- Body of a small diode on a 12 V control card. Most of them return the current of a valve coil, up to 100 mA, when it is switched off.
- It lies flat on the card's top face. Datum: midway between its two holes, which are 10.16 mm apart.
- A 0.5 mm wire leaves each end on the body's axis and bends down with a 0.8 mm radius. At least 1 mm must stay straight before the bend, so that forming does not crack the seal.
- Resistors of 2.4 mm diameter can lie alongside, 2.6 mm from axis to axis.
- Washed after soldering, then used without a cover.
- 3,800 a year.

With no cover over the card, the body has to seal the junction itself. A glass sleeve fused onto the two wires does that, and it is the usual DO-35 case, bought on tape.

The holes and bends allow a body of up to 10.16 − 2 x (0.8 + 1) = 6.56 mm. This one is 3.8 mm long, so 2.4 mm of each wire stays straight.

Next to a resistor, the radius may be at most 2.6 − 1.2 = 1.4 mm. A diameter of 1.8 mm leaves 0.5 mm between the two parts. The ends are rounded by 0.4 mm, as the melted glass sets.

The part in CadQuery (millimetres):

```python
"""Diode."""

import cadquery as cq

AXIAL_END = 0.4
DIODE_L, DIODE_D = 3.8, 1.8
length = DIODE_L
diameter = DIODE_D

result = (
    cq.Workplane("YZ", origin=(-length / 2, 0, diameter / 2))
    .circle(diameter / 2)
    .extrude(length)
    .edges("%CIRCLE")
    .fillet(AXIAL_END)
)
```
